Please design the floor of a live pigeon trap. A wire cage stands in it on a flat roof, and it holds grain and 7 kg of birds.

Datum: centre of the underside, x lengthwise. The cage's outer faces are at x = ±486.8 and y = ±307.8 mm, and your part must keep them from spreading. Its 2.2 mm foot wires run 3.5 mm up, at x = ±483.8 and y = ±304.8. Bought ties, 2.5 x 1 mm, must hold these wires down level with their anchors: at x = ±147 and ±355 on both long sides, and at y = ±296 on both ends, plus y = -38 on the +x end and y = 38 on the -x end. Each sees 25 N in a jolt.

Wire gates, 3 mm thick, hang at y = ±304.8 with their tips 6.5 mm up. Stop them swinging outward, with at least 8 mm of overlap. Birds step over the edge, so stay under 20 mm. It is hosed out and lives outdoors. 4,000 a year.

One sheet can be floor, fence and gate stop. I use 0.6 mm galvanised DX51D, laser cut and folded up on four sides, so no large press tool is needed.

The outside is 975 x 617 mm, which leaves 0.1 mm between rim and cage. The rim is 16 mm high and overlaps the gate tips by 9.5 mm. Its top corners are rounded to 1 mm.

A tie over the rim's top would lie above the foot wire and slacken when the cage is lifted. So each tie gets a 3 x 8 mm slot, with a 3 mm wide slit through the bend below it. The web between them runs from 2 to 4 mm up, level with the wire, so the tie pulls it inward, across the thin sheet. Its section that way is 2 x 0.6² / 6 = 0.12 mm³. At 25 N, spread over the tie's 2.5 mm width on a 3 mm span, it bends at 25 x (3 / 4 - 2.5 / 8) / 0.12 = 91 MPa. Even soft steel sheet stands 140 MPa before it yields, so the web holds.

The corners stay open, with 3 mm reliefs where the bends meet. These and the slits let water out. Each long side has two more slots near its ends.

The part in CadQuery (millimetres):

```python
"""Tray. A floor with four rims folded up; the corners are open."""

import math

import cadquery as cq

LENGTH = 975
WIDTH = 617
RIM = 16
SHEET, SHEET_R = 0.6, 0.6  # thickness and inside bend radius
CORNER_GAP = 0.2  # from the end of a rim to the inside face of the next
RELIEF_D, RIM_R = 3, 1  # corner relief and the rim's top corners
SLOT_W, SLOT_H, SLOT_Z = 3, 8, 8
SIDE_SLOTS = (-477, -355, -147, 147, 355, 477)
END_SLOTS = (-296, -38, 296)
SIDE_TIES, END_TIES = SIDE_SLOTS[1:-1], END_SLOTS  # the slots that take a tie, one at each corner
SLIT_TOP = 2  # a slit through the bend under each of them: the web between is the tie's anchor

bend = SHEET + SHEET_R
mid = math.sqrt(0.5)  # the middle of a quarter arc, per unit of radius

tray = (
    cq.Workplane("XY")
    .box(LENGTH - 2 * bend, WIDTH - 2 * bend, SHEET, centered=(True, True, False))
    .faces(">Z")
    .workplane(origin=(0, 0, 0))
    .rect(LENGTH - 2 * bend, WIDTH - 2 * bend, forConstruction=True)
    .vertices()
    .hole(RELIEF_D)
)

for turn, along, out, slots, ties in (
    (0, LENGTH, WIDTH, SIDE_SLOTS, SIDE_TIES), (90, WIDTH, LENGTH, END_SLOTS, END_TIES),
    (180, LENGTH, WIDTH, SIDE_SLOTS, SIDE_TIES), (270, WIDTH, LENGTH, END_SLOTS, END_TIES),
):
    y = bend - out / 2  # the bend's axis
    fold = (
        cq.Workplane("YZ")
        .moveTo(y - bend, bend)
        .threePointArc((y - bend * mid, bend - bend * mid), (y, 0))
        .lineTo(y, SHEET)
        .threePointArc((y - SHEET_R * mid, bend - SHEET_R * mid), (y - SHEET_R, bend))
        .close()
        .extrude(along / 2 - bend - RELIEF_D / 2, both=True)
    )
    outside = cq.Workplane("XZ", origin=(0, -out / 2, 0))
    wall = (
        outside.center(0, (bend + RIM) / 2)
        .rect(along - 2 * (SHEET + CORNER_GAP), RIM - bend)
        .extrude(-SHEET)
        .edges("|Y and >Z")
        .fillet(RIM_R)
    )
    tie_slots = (
        cq.Workplane("XZ", origin=(0, -out / 2, 0))
        .pushPoints([(s, SLOT_Z) for s in slots])
        .slot2D(SLOT_H, SLOT_W, 90)
        .extrude(-SHEET)
    )
    slits = (
        cq.Workplane("XZ", origin=(0, -out / 2, 0))
        .pushPoints([(s, SLIT_TOP / 2) for s in ties])
        .rect(SLOT_W, SLIT_TOP)
        .extrude(-bend)
    )
    rim = wall.cut(tie_slots).union(fold).cut(slits)
    tray = tray.union(rim.rotate((0, 0, 0), (0, 0, 1), turn))

result = tray
```
